This part is the floor and two side walls of a sealed wiring box on a heater for gas areas. Two flat end walls and a top rim close it.

Datum: middle of the floor, underside, in mm.

- End walls: 112 wide and 64.5 high, inner faces at x +-44.1.
- The rim sits at height 64.5 and overhangs 13.5 all round.
- Inside: a rail 86 long on the floor along x, with terminals out to y +-21.
- One side wall takes two M20 lead glands and one spare M25 entry; the other takes two spare M25 entries. Outside washers are 26 and 32 in diameter; inside locknuts are 27 and 34 over corners.
- Entry holes 0.2 to 0.5 over the thread.
- IP66, salt air, 150 N pull by hand.
- 300 a year.

At 300 a year a drawn or cast box would not repay its tool. I fold a U from 1.9 mm 316L, 88.2 mm long, so it fits between the end walls' inner faces and can be welded to them tight. Two folds are easy on a brake; four standing walls would obstruct it.

The U is 112 mm wide outside, which leaves 33 mm for wires on each side of the terminals.

The entries are laser-cut before folding, at 20.4 and 25.4 mm. In the crowded wall the M20 pair sits low, at x +-26.5 and height 18. The M25 goes between and above, at height 39. Their centres are 33.8 mm apart, so washers clear by 4.8 mm and locknuts by more than 3 mm. In the other wall the M25 pair is at x +-20, also at height 39, with 8 mm between washers. Tumbling removes sharp edges before welding.

The part in FreeCAD (millimetres):

```python
"""Box. Floor and side walls in one U, closed by the back and the front."""

import FreeCAD as App
import Part
from FreeCAD import Vector

THICK = 1.9
BOX_L = 92
BOX_W = 112
BOX_H = 64.5
ENTRY_PLAY = 0.4
LEAD_ENTRIES = [(270, -26.5, 18, 20), (270, 26.5, 18, 20)]
PLUG_ENTRIES = [(270, 0, 39, 25), (90, -20, 39, 25), (90, 20, 39, 25)]


def entry(bearing, along=0, z=0):
    """The place of an entry on the box's outside, z outward."""
    reach = (BOX_W if bearing % 180 else BOX_L) / 2
    turn = App.Placement(Vector(), App.Rotation(Vector(0, 0, 1), bearing))
    return turn * App.Placement(Vector(reach, along, z), App.Rotation(Vector(0, 1, 0), 90))


def round_bend(shape, z, radius):
    """Round the two edges along x at height z."""
    edges = [
        e for e in shape.Edges
        if abs(e.CenterOfMass.x) < 1e-4 and abs(e.CenterOfMass.z - z) < 1e-4
    ]
    return shape.makeFillet(radius, edges)


outer = BOX_W / 2
inner = outer - THICK
half = BOX_L / 2 - THICK
points = [
    (-outer, BOX_H), (-outer, 0), (outer, 0), (outer, BOX_H),
    (inner, BOX_H), (inner, THICK), (-inner, THICK), (-inner, BOX_H),
]
section = Part.makePolygon([Vector(-half, y, z) for y, z in points + points[:1]])
box = Part.Face(section).extrude(Vector(2 * half, 0, 0))

# The middle line of the sheet bends at 1.5 * THICK
box = round_bend(box, 0, 1.5 * THICK + THICK / 2)
box = round_bend(box, THICK, 1.5 * THICK - THICK / 2)

for bearing, along, z, thread in LEAD_ENTRIES + PLUG_ENTRIES:
    hole = Part.makeCylinder((thread + ENTRY_PLAY) / 2, THICK, Vector(0, 0, -THICK))
    box = box.cut(hole.transformed(entry(bearing, along, z).toMatrix()))

result = box
Part.show(result)
```
